Two of these turn against each other in a toy bird's wing drive, 12.0 mm between centres, each swinging a wing rod. One design must serve both sides: 400,000 a year.

Measure forwards from the frame's seat face. The gear turns on a fixed 1.0 mm steel pin whose head, 0.4 mm thick, has its underside at 2.7 mm. The rod, 1.0 mm thick, runs from 3.7 to 4.7 mm and is carried on a 3.5 mm radius by a headed pin, 1.0 mm diameter and 3.5 mm long. It must sweep clear over the fixed pin's head.

A nylon pinion (9 teeth, module 0.3, 20°, shift +0.45, centres 7.47 mm) drives one gear; its teeth reach from -0.6 to 1.6 mm. Nothing may go behind the seat face.

Stall torque is 12.4 mN m on the driven gear; each rod pulls 2 N. With the crank 75.6° above the outward horizontal, a timing pin must pass through the gear 3.1 mm straight outward from its centre into a 1.2 mm hole in the frame, and hold the two cranks mirrored while they are fitted.

Centres of 12.0 mm at module 0.3 give 40 teeth on each gear. The crank is set a quarter pitch from a tooth, so two identical gears mesh with their cranks mirrored and one mould does both.

The teeth are 1.5 mm wide, within the pinion's face save for end play. Stall loads them with 12.4 / 6 = 2.1 N, about 15 MPa with a form factor of 0.3, which acetal carries; it also runs on the steel pin without a bush. The teeth are thinned 0.035 mm for backlash.

Inside the rim the web is 0.8 mm. The hub is 2.5 mm long, which leaves 0.2 mm of total end play under the pin's head. The crank boss stands 2.0 mm ahead of the teeth, so the rod passes 0.6 mm over that head. Its blind seat is 2.3 mm deep: 3.5 mm of pin less the rod and 0.2 mm of play.

Three 2.4 mm windows lighten the web. Those at plus and minus 75.6° from the crank take the timing pin, one for each side. A plain 1.2 mm pin would have 0.6 mm to spare all round, which lets the gear turn 11° either way; a tooth is only 9°, so a crank could be fitted a tooth out. The timing pin is therefore stepped: 2.3 mm through the gear, which leaves 1° either way, and 1.2 mm in the frame. It is an assembly tool, asked of the fixture's designer at these sizes, and the windows are drawn to take it.

The model, in CadQuery:

```python
"""Crank gear. Origin on its axis at the front of the teeth, 1.6 mm ahead of the seat face; Z points aft, X to the crank pin."""

from math import acos, atan2, cos, degrees, hypot, pi, radians, sin, tan
import cadquery as cq

BLEND = 0.25
MODULE = 0.3
PRESSURE_ANGLE = 20
CRANK_WHEEL = (40, 0, 1, 0.035)
CRANK_FACE = 1.5
GEAR_WEB, CRANK_RIM_D, CRANK_HUB_D, CRANK_HUB_H, CRANK_BOSS_D = 0.8, 9.6, 2.7, 1, 2.7
CRANK_WINDOW_D, CRANK_WINDOW_R = 2.4, 3.1
PIN_D = 1
PIN_HEAD_H = 0.4
ROD_PIN_L = 3.5
PIN_PRESS = 0.05
PIN_PLAY = 0.05
END_PLAY = 0.1  # at each face
SWEEP_GAP = 0.6  # between a rod and the head of the gear pin that it sweeps over
LEAD_IN = 0.3  # depth of the cone at each mouth and on each pin's point; it is half as wide
CRANK_DROP, CRANK_R = 20, 3.5
ROD_L = 16.6
ROD_T = 1
ROCKER_ARM = 11
CRANK_HALF = MODULE * CRANK_WHEEL[0] / 2
RIGHT_CRANK = (CRANK_HALF, -CRANK_DROP)
CRANK_BOSS_H = CRANK_HUB_H + PIN_HEAD_H + SWEEP_GAP


def polar(r, angle):
    return (r * cos(radians(angle)), r * sin(radians(angle)))


def bearing(x, y):
    return degrees(atan2(y, x))


_reach, _centres = CRANK_R + ROD_L, hypot(*RIGHT_CRANK)
LUG_ANGLE = bearing(*RIGHT_CRANK) + degrees(acos((_centres**2 + ROCKER_ARM**2 - _reach**2) / (2 * _centres * ROCKER_ARM)))
LUG = polar(ROCKER_ARM, LUG_ANGLE)
CRANK_ANGLE = bearing(LUG[0] - RIGHT_CRANK[0], LUG[1] - RIGHT_CRANK[1])


def teeth(count, shift, addendum, thinning, turn=0):
    """Involute spur gear with a tooth at the angle turn."""
    pitch = MODULE * count / 2
    base, tip, root = pitch * cos(radians(PRESSURE_ANGLE)), pitch + MODULE * (addendum + shift), pitch - MODULE * (1.25 - shift)
    involute = lambda r: tan(acos(base / r)) - acos(base / r)
    thick = MODULE * (pi / 2 + 2 * shift * tan(radians(PRESSURE_ANGLE))) - thinning
    half = lambda r: degrees(thick / (2 * pitch) + involute(pitch) - involute(max(r, base)))
    middle = (base + tip) / 2
    gear = cq.Workplane("XY").moveTo(*polar(root, turn - half(root)))
    for k in range(count):
        angle = turn + k * 360 / count
        if k:
            gear = gear.lineTo(*polar(root, angle - half(root)))
        gear = (
            gear.lineTo(*polar(base, angle - half(base)))
            .threePointArc(polar(middle, angle - half(middle)), polar(tip, angle - half(tip)))
            .lineTo(*polar(tip, angle + half(tip)))
            .threePointArc(polar(middle, angle + half(middle)), polar(base, angle + half(base)))
            .lineTo(*polar(root, angle + half(root)))
        )
    return gear.close()


def bore(d, depth):
    """A hole from z = 0 up, with a lead-in at its mouth."""
    return (
        cq.Workplane("XZ")
        .polyline([(0, 0), ((d + LEAD_IN) / 2, 0), (d / 2, LEAD_IN), (d / 2, depth), (0, depth)])
        .close()
        .revolve(360, (0, 0), (0, 1))
    )


def pin_seat(d, depth):
    """The blind hole for a pin of this diameter, from z = 0 up; it ends in the shape of the pin's point."""
    r = (d - PIN_PRESS) / 2
    return (
        cq.Workplane("XZ")
        .polyline([
            (0, 0),
            (r + LEAD_IN / 2, 0),
            (r, LEAD_IN),
            (r, depth - LEAD_IN + PIN_PRESS),
            ((d - LEAD_IN) / 2, depth),
            (0, depth),
        ])
        .close()
        .revolve(360, (0, 0), (0, 1))
    )


def cylinder(d, bottom, top, *centres):
    """Upright cylinders of this diameter between two heights."""
    return cq.Workplane("XY", origin=(0, 0, bottom)).pushPoints(centres).circle(d / 2).extrude(top - bottom)


CRANK_PHASE = 90 / CRANK_WHEEL[0]  # a quarter pitch from crank to tooth: two like gears mesh with their cranks mirrored
ROD_PIN_SEAT = ROD_PIN_L - ROD_T - 2 * END_PLAY
WEB_Z = CRANK_FACE - GEAR_WEB

# the first and the last take the stepped timing pin, 2.3 here and 1.2 in the frame, one for each side
windows = [polar(CRANK_WINDOW_R, angle) for angle in (CRANK_ANGLE, 180, -CRANK_ANGLE)]

result = (
    teeth(*CRANK_WHEEL, CRANK_PHASE)
    .extrude(CRANK_FACE)
    .cut(cylinder(CRANK_RIM_D, 0, WEB_Z, (0, 0)))
    .union(cylinder(CRANK_HUB_D, -CRANK_HUB_H, CRANK_FACE, (0, 0)))
    .edges("%CIRCLE")
    .filter(lambda e: abs(e.Center().z - WEB_Z) < 0.01)
    .fillet(BLEND)
    .union(cylinder(CRANK_BOSS_D, -CRANK_BOSS_H, CRANK_FACE, (CRANK_R, 0)))
    .cut(cylinder(CRANK_WINDOW_D, 0, CRANK_FACE, *windows))
    .cut(bore(PIN_D + PIN_PLAY, CRANK_HUB_H + CRANK_FACE).translate((0, 0, -CRANK_HUB_H)))
    .cut(pin_seat(PIN_D, ROD_PIN_SEAT).translate((CRANK_R, 0, -CRANK_BOSS_H)))
)
```
